Two upright posts carry the rear wing of a toy racer, 40,000 posts a year, and should lean back as on a real racing car. Each stands lengthwise on the deck; from the deck's top above the rear axle, its opening there is 7.9 x 2.4 mm, centred 7 mm to the rear, and the deck ends at 15 mm. The wing's flat underside is 25.5 mm up, with an opening of 5.4 x 2.4 mm centred 24 mm to the rear. The wing weighs about 2 g, so the posts mainly have to survive being handled.

The wing's opening lies 17 mm behind the deck's, which sets the rake: the front edge leans back 17 mm over its 25.5 mm of height, about 34° from upright.

A post of 2.5 mm plywood, cut by laser, has this shape in its outline and needs no bending or angled joint. Its foot is 13.5 mm long and stops 1 mm short of the deck's end. The top is equally long and gives the wing a level rest that keeps it from pitching.

Tabs of 8 mm below and 5.5 mm above press into their openings with 0.1 mm of grip. The rear edge first rises almost upright from the deck, then turns into the rake through a 5 mm radius, which avoids a sharp inner corner where a pull on the wing bends the post.

CAD program (CadQuery, mm):

```python
"""Wing post, drawn lying flat: x points forward from above the rear axle, y up from the deck's top."""

import cadquery as cq

PLY = 2.5  # basswood three-ply, as gauged for each batch (2.3 to 2.7): the width of the openings in deck and wing follows it, their length doesn't
LEAD_IN = 0.4  # chamfer on the end of every tab
TAB = 8
SHORT_TAB = 5.5
WING_TOP = 28
WING_SLOT_X = -24
POST_TAB_X = -7
POST_FRONT = (-0.5, -17.5)  # x at the deck, at the wing
POST_REAR = [(-31, WING_TOP - PLY), (-14.5, 3), (-14, 0)]
POST_REAR_RADIUS = 5


def tab(length, height=PLY):
    """A tab that hangs from the x axis."""
    half = [(length / 2, LEAD_IN), (length / 2, LEAD_IN - height), (length / 2 - LEAD_IN, -height)]
    return cq.Workplane("XY").polyline(half + [(-x, y) for x, y in half[::-1]]).close().extrude(PLY)


post = (
    cq.Workplane("XY")
    .polyline([(POST_FRONT[0], 0), (POST_FRONT[1], WING_TOP - PLY), *POST_REAR])
    .close()
    .extrude(PLY)
    .edges("|Z")
    .edges(cq.selectors.NearestToPointSelector((*POST_REAR[1], PLY / 2)))
    .fillet(POST_REAR_RADIUS)
    .union(tab(TAB).translate((POST_TAB_X, 0, 0)))
    .union(tab(SHORT_TAB).rotate((0, 0, 0), (0, 0, 1), 180).translate((WING_SLOT_X, WING_TOP - PLY, 0)))
)

result = post
```
